Please draw the output shaft that carries and turns an ROV's camera head. z = 0 is the face that meets the head's 6 mm side plate; z runs into the drive.

- Side plate: 16 mm reamed bore, four countersunk M5 x 12 screws on a 40 mm circle at 45 degrees.
- Drive casing: its face is at z = 10.
- Lip seal 28 x 40 x 7 at z = 10 to 17, lip toward the water.
- Two 6004 bearings (20 x 42 x 12), z = 22 to 46, fitted from the inner end.
- Gearmotor hub: 16 mm bore, from z = 51.5 to 78, with a 5 x 5 x 20 key.

Torque is 12 N m, 25 at peak, and the head with its payload weighs 9 kg. The outer end stands in sea water for months, and at 100 m the water pushes the shaft inward with 620 N. One a year.

The seal's lip runs on this shaft in sea water, where a coating would wear through. So it is solid 316 stainless, turned, with seal land and bearing seat ground.

The outer end is a flange, 56 mm across and 8 mm thick, tapped for the four screws. It leaves 2 mm to the casing. A short pilot centres it in the side plate.

Behind it the diameters only fall: 28 mm for the seal, 25 mm as the bearings' shoulder, 20 mm for their seat, 16 mm for the hub. Everything slides on from the inner end, and a 20 degree cone between land and shoulder opens the seal's lip without cutting it. The shoulder passes the water's push to the bearings, and a circlip at z = 46 holds them.

At 25 N m the 16 mm end sees 31 MPa in torsion, before the keyway's notch effect. The key pushes with 25 / 0.008 = 3.1 kN, about 70 MPa on the keyway's side.

CAD program (CadQuery, mm):

```python
"""Tilt shaft."""

from math import radians, tan
import cadquery as cq

PLUG_PLAY = 0.03
SHAFT_GRIP = 0.005
TILT_Z = (10, 34, 46, 170)
TILT_BEARING, TILT_SEAL, TILT_BEARING_Z = (20, 42, 12), (28, 40, 7), 22        # 6004 and lip seal
TILT_SHOULDER_R, LIP_LEAD_ANGLE = 12.5, 20             # a DIN 3760 lead-in takes the seal's lip from the bearings' shoulder up to its land
FLANGE_R, FLANGE_T, FLANGE_BOLT_R, PILOT_R, DRIVE_R, DRIVE_Z = 28, 8, 20, 8, 8, (50, 76)
FLANGE_BOLT_M = 5
KEY_W = 5
KEY_L = 20
KEYWAY_DEEP = 3
KEY_AT = (DRIVE_R - KEYWAY_DEEP, 0, sum(DRIVE_Z) / 2)
CLIP = (19, 1.2, 26)                                   # DIN 471 20: groove, thickness, outside
TILT_JOURNAL_R = TILT_BEARING[0] / 2 + SHAFT_GRIP
TILT_LAND_R = TILT_SEAL[0] / 2
TILT_LAND_END = TILT_BEARING_Z - (TILT_LAND_R - TILT_SHOULDER_R) / tan(radians(LIP_LEAD_ANGLE))
FLANGE_OUT = [(PILOT_R - 0.5, -4), (PILOT_R - PLUG_PLAY, -3.5), (PILOT_R - PLUG_PLAY, 0), (FLANGE_R, 0), (FLANGE_R, FLANGE_T)]
TILT_SHAFT_OUT = FLANGE_OUT + [(TILT_LAND_R, FLANGE_T), (TILT_LAND_R, TILT_LAND_END), (TILT_SHOULDER_R, TILT_BEARING_Z), (TILT_JOURNAL_R, TILT_BEARING_Z),
                               (TILT_JOURNAL_R, DRIVE_Z[0] - 0.5), (TILT_BEARING[0] / 2 - 0.5, DRIVE_Z[0]), (DRIVE_R - 0.02, DRIVE_Z[0]),
                               (DRIVE_R - 0.02, DRIVE_Z[1] - 0.5), (DRIVE_R - 0.5, DRIVE_Z[1])]
TILT_SHAFT_GROOVES = [(CLIP[0] / 2, TILT_Z[2], CLIP[1] + 0.1)]


def groove(root, z, width):
    """The ring that cuts a groove."""
    return cq.Workplane("XY", origin=(0, 0, z)).circle(root + 5).circle(root).extrude(width)


def make_drive_key():
    plane = cq.Plane(origin=KEY_AT, xDir=(0, 0, 1), normal=(1, 0, 0))
    return cq.Workplane(plane).slot2D(KEY_L, KEY_W).extrude(KEY_W)


# threads are drawn at their major diameter
flange_holes = (
    cq.Workplane("XY")
    .polarArray(FLANGE_BOLT_R, 45, 360, 4)
    .circle(FLANGE_BOLT_M / 2)
    .extrude(FLANGE_T)
)

result = (
    cq.Workplane("XZ")
    .polyline([(0, TILT_SHAFT_OUT[0][1]), *TILT_SHAFT_OUT, (0, TILT_SHAFT_OUT[-1][1])])
    .close()
    .revolve(360, (0, 0, 0), (0, 1, 0))
    .cut(groove(*TILT_SHAFT_GROOVES[0]))
    .cut(make_drive_key())
    .cut(flange_holes)
)
```
